This wheel lets a 70 g quadcopter roll along floors and up walls. Two of them run free on the ends of a cross rod, with the craft between them.

Distances run along the rod from the face of its collar, outward positive.
- Journal: nylon, 4 mm across, from the collar at 0 to two snap barbs at 11.4, which measure 5 mm across.
- The craft may turn right over between the wheels. Its blade tips reach up to 71 mm from the rod's axis and must never touch floor or wall.
- Those tips come out to −1.3, nearest to the wheel at about 43 mm from the axis.
- Load: 0.35 N on each rim, and 0.17 N sideways in a skid; falls from 1 m.
- About 125 rpm, dry.
- The rotors lift the wheels too, so mass counts.

Needed: 200,000 a year.

Clearing blades at 71 mm radius takes more than 142 mm of wheel. I make it 155 mm, which leaves over 6 mm to the wall. At that size a disc would be heavy and catch the rotors' wind, so the wheel is an open web moulded in PP, which bends in a fall and runs dry on nylon.

Eight spokes, 1.3 mm wide, leave the hub. Four of them fork at 51 mm radius, so no long piece of rim hangs free, and a square of stays ties them. They are 3 mm deep at the hub and 1.6 at the rim.

The spokes start at the hub's outer end and lean 7 mm inward. They pass about 5.6 mm from the blades, and the rim's load falls close to the collar, which spares the journal.

The hub is 11 mm long with a 4.2 mm bore, opening slightly inward. Its play lets the wheel tilt about 1.2 mm where the blades pass. The mould parts along the cone of the spokes.

The part in CadQuery (millimetres):

```python
"""Large wheel."""

import math
import cadquery as cq

PLAY = 0.2
LARGE_D, LARGE_RIM_W, LARGE_RIM_T, LARGE_DISH = 155, 3.4, 2, 7
LARGE_SPOKE_W, LARGE_SPOKE_T, LARGE_SQUARE, LARGE_FORK = 1.3, (3, 1.6), 34.5, 51  # the spokes are deeper at the hub than at the rim
LARGE_HUB_D, LARGE_HUB_L, LARGE_SPOKE_Z = 7.4, 11, 1.6
ROD_JOURNAL_D = 4


def turned(points):
    """A solid of revolution about z, from its (radius, height) profile."""
    return cq.Workplane("XZ").polyline(points).close().revolve(360, (0, 0, 0), (0, 1, 0))


def polar(r, degrees):
    return r * math.cos(math.radians(degrees)), r * math.sin(math.radians(degrees))


def large_dish():
    """Radius and height of the middle of a large wheel's spokes."""
    rim = LARGE_D / 2 - LARGE_RIM_W
    return [(LARGE_HUB_D / 2 - 1, LARGE_SPOKE_Z), (LARGE_HUB_D / 2 + 1, LARGE_SPOKE_Z), (rim - 0.5, LARGE_SPOKE_Z + LARGE_DISH), (rim + 1, LARGE_SPOKE_Z + LARGE_DISH)]


def make_large_wheel():
    """Its axis is z. On the rod the hub's free end faces the collar, and the barbs catch on the face at z = 0."""
    r, bore = LARGE_D / 2, (ROD_JOURNAL_D + PLAY) / 2
    spoke = [(x, z, LARGE_SPOKE_T[k // 2] / 2) for k, (x, z) in enumerate(large_dish())]
    fork = polar(LARGE_FORK, 45)

    strips = cq.Sketch()
    for a, b in (((0, 0), (r, 0)), ((0, 0), fork), (fork, (r, fork[1])), (fork, (fork[0], r)), ((LARGE_SQUARE, 0), (0, LARGE_SQUARE))):
        middle = cq.Vector((a[0] + b[0]) / 2, (a[1] + b[1]) / 2, 0)
        angle = math.degrees(math.atan2(b[1] - a[1], b[0] - a[0]))
        place = cq.Location(middle, cq.Vector(0, 0, 1), angle)
        quarters = [cq.Location(cq.Vector(0, 0, 0), cq.Vector(0, 0, 1), turn) * place for turn in (0, 90, 180, 270)]
        strips = strips.push(quarters).slot(math.dist(a, b), LARGE_SPOKE_W).reset()
    strips = strips.clean()

    dish = turned([*[(x, z - half) for x, z, half in spoke], *[(x, z + half) for x, z, half in reversed(spoke)]])
    spokes = cq.Workplane("XY").placeSketch(strips).extrude(LARGE_HUB_L).intersect(dish)

    rim_section = (
        cq.Sketch()
        .push([(r - LARGE_RIM_W / 2, LARGE_SPOKE_Z + LARGE_DISH)])
        .rect(LARGE_RIM_W, LARGE_RIM_T)
        .reset()
        .vertices()
        .fillet(0.25)
        .reset()
    )
    rim = cq.Workplane("XZ").placeSketch(rim_section).revolve(360, (0, 0, 0), (0, 1, 0))

    hub = turned([(bore, 0), (LARGE_HUB_D / 2, 0), (LARGE_HUB_D / 2, LARGE_SPOKE_Z), (LARGE_HUB_D / 2 - 0.3, LARGE_HUB_L), (bore + 0.4, LARGE_HUB_L), (bore + 0.1, LARGE_HUB_L - 0.5)])
    return spokes.union(rim).union(hub)


result = make_large_wheel()
```
